- Job: the deck of a quadcopter. It closes the clamp over four arm roots and carries the electronics bay.
- Datum: aircraft centre, x to the left, y aft, in mm.
- Arms: 24 wide, under the plate on the 45° diagonals. One M3 countersunk bolt each, 66 from centre. Motor leads cross the bolt heads.
- Posts above, M3 screws from below: (±24, ±40), (±21.5, -99), (±16.5, 127.5).
- Board stack: press nuts with 4.2 spigots at (±15.25, ±15.25).
- Video transmitter, 34 x 38, centred at y = 76: M3 screws on a 25.5 square. It needs air from below.
- Two camera cheeks, 3 thick, with tabs 9 long at (±11.5, -101.5).
- Loads: 54 N up at each arm, 296.5 from centre; 85 N of battery and payload through the posts.
- Outdoors, dry. 1,500 a year.

One flat piece has to reach from the camera at the nose to the last posts at the tail, and spread over the arms in between. I rout it from 3 mm phenolic laminate, which insulates the leads that cross it.

The outline is 246 mm long. Four lobes widen it to about 114 mm and follow each arm almost 80 mm out, past the bolt at 66 mm, so that the arm bears on the plate beyond its bolt. The bolt holes are countersunk to 6.8 mm, which keeps the heads flush under the leads.

A vent from y = 61 to 89 feeds air to the transmitter. Two more windows open the nose. Inside corners have a 1.7 mm radius for a 3 mm cutter. The tab slots have 0.2 mm of play and are relieved sideways at their ends with a 2 mm cutter, so that square tabs enter fully.

The strength margin is estimated at under 1.5 and needs a load test.

The model, in build123d:

```python
"""Centre plate."""

import math
from build123d import *

ARM_ANGLES = (135, 225, 45, 315)            # motors 1 to 4: rear right, front right, rear left, front left
PLATE_T = 3
M3_CLEAR = 3.2
M3_SINK = 6.8                               # countersink for ISO 10642 M3
CORNER_R = 1.7                              # left by the router's cutter
NOSE_POST, MID_POST, TAIL_POST = (21.5, -99), (24, 40), (16.5, 127.5)
STACK = 30.5                                # standard 30.5 x 30.5 board pattern
ARM_BOLT_R = 66
PRESS_NUT_D = 4.2
ARM_ROOT_W = 24
WAIST, LOBE_SHOULDER, LOBE_TIP = 35, 69, 80
NOSE_EDGE = [(0, -100), (9.5, -113.5), (18, -113), (28, -101), (26.5, -90)]
TAIL_EDGE = [(23.5, 100), (21.3, 133), (12, 133), (0, 119)]
NOSE_WINDOW = [(3.3, -76), (3.3, -54.5), (15, -50), (18.5, -67.5)]
REAR_VENT = [(0, 58), (7, 75), (0, 92)]     # air for the video transmitter
CAMERA_W = 20
CHEEK_X = CAMERA_W / 2
TAB_Y, TAB_L, TAB_PLAY = -101.5, 9, 0.2     # tabs and their slots
CHEEK_SLOT_W = 2.2
VTX_Y = 76
VTX_HOLES = 25.5


def both_sides(half):
    """A closed outline from its +x half."""
    return half + [(-x, y) for x, y in reversed(half) if x]


def on_arm(along, across, angle=45):
    """A point of an arm in plan."""
    a = math.radians(angle)
    return along * math.cos(a) - across * math.sin(a), along * math.sin(a) + across * math.cos(a)


def pair(x, y):
    return [(x, y), (-x, y)]


def four(x, y):
    return pair(x, y) + pair(x, -y)


def rounded(points, radius=CORNER_R):
    """A polygon with every corner rounded."""
    if sum(a[0] * b[1] - a[1] * b[0] for a, b in zip(points, points[1:] + points[:1])) < 0:
        points = points[::-1]
    face = Face(Wire.make_polygon(points))
    return face.fillet_2d(radius, face.vertices())


MID_POSTS = four(*MID_POST)
END_POSTS = pair(*NOSE_POST) + pair(*TAIL_POST)
POSTS = MID_POSTS + END_POSTS
STACK_HOLES = four(STACK / 2, STACK / 2)
ARM_BOLTS = [on_arm(ARM_BOLT_R, 0, a) for a in ARM_ANGLES]
VTX_SCREWS = [(x, VTX_Y + y) for x, y in four(VTX_HOLES / 2, VTX_HOLES / 2)]
TAB_SLOTS = pair(CHEEK_X + PLATE_T / 2, TAB_Y)


def clamp_edge(inner_x):
    """The +x half of the outline over the arm roots, from front to rear; it starts and ends at inner_x."""
    half, offset = ARM_ROOT_W / 2, ARM_ROOT_W / math.sqrt(2)
    rear = [(WAIST, WAIST - offset), on_arm(LOBE_SHOULDER, -half), on_arm(LOBE_TIP, 0), on_arm(LOBE_SHOULDER, half), (inner_x, inner_x + offset)]
    return [(x, -y) for x, y in reversed(rear)] + rear


def tab_slot():
    """The slot for a cheek's tab, its square corners relieved sideways for the cutter."""
    w, l = PLATE_T + TAB_PLAY, TAB_L + TAB_PLAY
    with BuildSketch() as slot:
        Rectangle(w, l)
        with GridLocations(0, l - CHEEK_SLOT_W, 1, 2):
            SlotCenterToCenter(w, CHEEK_SLOT_W)
    return slot.sketch


TAB_SLOT = tab_slot()

with BuildPart() as plate:
    with BuildSketch():
        add(rounded(both_sides(NOSE_EDGE + clamp_edge(NOSE_EDGE[-1][0]) + TAIL_EDGE)))
        for window in (NOSE_WINDOW, [(-x, y) for x, y in NOSE_WINDOW], both_sides(REAR_VENT)):
            add(rounded(window), mode=Mode.SUBTRACT)
        with Locations(*TAB_SLOTS):
            add(TAB_SLOT, mode=Mode.SUBTRACT)
    extrude(amount=PLATE_T)
    with Locations(*POSTS, *VTX_SCREWS):
        Hole(M3_CLEAR / 2)
    with Locations(*STACK_HOLES):
        Hole(PRESS_NUT_D / 2)
    with Locations(*[(x, y, PLATE_T) for x, y in ARM_BOLTS]):
        CounterSinkHole(M3_CLEAR / 2, M3_SINK / 2, counter_sink_angle=90)

result = plate.part
```
